- Drives a toothed belt from the shaft of a small servo motor. It serves two joints of a robot arm, and both should use the same part.
- Shaft: Ø14, 30 mm long from the motor's face, with a 5 mm key.
- Belt: HTD 5M, 9 mm wide. Its toothed track lies 24 to 35 mm from the motor's face in one joint and 19 to 30 mm in the other.
- Driven pulleys: 32 teeth at 57 mm centres with a 250 mm belt, and 30 teeth at 160 mm with a 450 mm belt. Each has one flange, on the side away from the motor.
- The driven shaft should turn at 0.65 to 0.75 of motor speed.
- Torque: up to 3.8 N m, reversing, at 3,000 rpm.
- Quantity: 3,000 a year.

With 22 teeth the speed ratios are 22/32 = 0.69 and 22/30 = 0.73, and both belts fit their centres. One pulley therefore serves both joints. The pitch radius is 17.5 mm, so 3.8 N m pulls the belt with about 220 N.

The toothed face is 11 mm wide for a 9 mm belt. A single flange of Ø38 × 1.5 mm stands on the motor's side. The driven pulley has its flange on the other side, so together they keep the belt in line, and it slips on from the open end together with the driven pulley.

Behind the flange a Ø28 hub reaches back over the shaft, 21.5 mm in all. The key carries the torque. One M4 set screw in the hub, a quarter turn from the key, only keeps the pulley from wandering. It is 6061-T6 from bar: turned, with the tooth form milled and the keyway broached. Aluminium keeps the inertia on the motor low.

The model, in FreeCAD:

```python
"""Motor pulley.

z = 0 is the open end of the toothed face, 35 or 30 mm from the motor's face, and +z points back to the motor.
"""

import math
import FreeCAD as App
import Part
from FreeCAD import Vector

KEYS = {8: (3, 5.2), 14: (5, 9), 19: (6, 12), 22: (6, 13.5), 36: (3, 19.2), 40: (3, 21.2)}  # DIN 6885, by shaft: width, and height from the axis; 36 and 40 are seats on a thin driven tube, which takes a smaller key, 3 x 3
LEAD_IN = 0.5
KEY_PLAY = 0.3


def polar(radius, angle):
    return radius * math.cos(math.radians(angle)), radius * math.sin(math.radians(angle))


MOTOR_SHAFT = 14
BELT_PITCH = 5
CORD_LINE = 0.57
MOTOR_TEETH = 22
PULLEY_FACE, PULLEY_RIM, PULLEY_LONG = 11, 1.5, 21.5
GROOVE_R, GROOVE_DEEP, TOOTH_TIP_R = 1.65, 2.15, 0.5  # the HTD 5M groove
SET_SCREW_AT = 17


def turned(profile):
    """Revolves a profile of (radius, height) about the z axis."""
    points = [Vector(r, 0, z) for r, z in profile]
    face = Part.Face(Part.makePolygon(points + points[:1]))
    return face.revolve(Vector(0, 0, 0), Vector(0, 0, 1), 360)


def keyway(shaft, start, long):
    wide, high = KEYS[shaft]
    return Part.makeBox(high + KEY_PLAY, wide, long, Vector(0, -wide / 2, start))


def shaft_profile(steps):
    """The outside of a stepped round piece from (diameter, from, to), with a lead-in at each outer corner."""
    points = []
    for k, (d, start, end) in enumerate(steps):
        below, above = steps[k - 1][0] if k else 0, steps[k + 1][0] if k + 1 < len(steps) else 0
        points += [(d / 2 - LEAD_IN, start), (d / 2, start + LEAD_IN)] if below < d else [(d / 2, start)]
        points += [(d / 2, end - LEAD_IN), (d / 2 - LEAD_IN, end)] if above < d else [(d / 2, end)]
    return points


def pulley_radius(teeth):
    return teeth * BELT_PITCH / math.tau - CORD_LINE


def pulley_blank(teeth, bore):
    across, rim = 2 * pulley_radius(teeth), PULLEY_FACE + PULLEY_RIM
    outside = shaft_profile([(across, 0, PULLEY_FACE), (round(across) + 4, PULLEY_FACE, rim), (bore + 14, rim, PULLEY_LONG)])
    inside = [
        (bore / 2 + LEAD_IN, PULLEY_LONG),
        (bore / 2, PULLEY_LONG - LEAD_IN),
        (bore / 2, LEAD_IN),
        (bore / 2 + LEAD_IN, 0),
    ]
    return turned(outside + inside)


def belt_groove(teeth):
    """Half a groove that lies on +x: where the tooth's tip radius leaves the rim, a point on it, where it meets the groove's radius, and the bottom."""
    rim = pulley_radius(teeth)
    centre, tip, apart = rim - GROOVE_DEEP + GROOVE_R, rim - TOOTH_TIP_R, GROOVE_R + TOOTH_TIP_R
    angle = math.degrees(math.acos((centre ** 2 + tip ** 2 - apart ** 2) / (2 * centre * tip)))
    middle, edge = Vector(*polar(tip, angle), 0), Vector(*polar(rim, angle), 0)
    flank = middle + (Vector(centre, 0, 0) - middle) * (TOOTH_TIP_R / apart)
    crest = middle + (edge + flank - middle * 2).normalize() * TOOTH_TIP_R
    return [edge, crest, flank, Vector(rim - GROOVE_DEEP, 0, 0)]


def pulley(teeth, bore):
    upper = belt_groove(teeth)
    lower = [Vector(p.x, -p.y, 0) for p in upper]
    outer = Vector(pulley_radius(teeth) + 2, 0, 0)
    outline = Part.Wire([
        Part.Arc(upper[0], upper[1], upper[2]).toShape(),
        Part.Arc(upper[2], upper[3], lower[2]).toShape(),
        Part.Arc(lower[2], lower[1], lower[0]).toShape(),
        Part.LineSegment(lower[0], outer).toShape(),
        Part.LineSegment(outer, upper[0]).toShape(),
    ])
    groove = Part.Face(outline).extrude(Vector(0, 0, PULLEY_FACE))

    wheel = pulley_blank(teeth, bore)
    wheel = wheel.cut([groove.rotated(Vector(0, 0, 0), Vector(0, 0, 1), 360 * k / teeth) for k in range(teeth)])
    if bore in KEYS:
        wheel = wheel.cut(keyway(bore, 0, PULLEY_LONG))
    wheel = wheel.cut(Part.makeCylinder(4 / 2, bore + 14, Vector(0, 0, SET_SCREW_AT), Vector(0, 1, 0)))
    return wheel.removeSplitter()


result = pulley(MOTOR_TEETH, MOTOR_SHAFT)
Part.show(result)
```
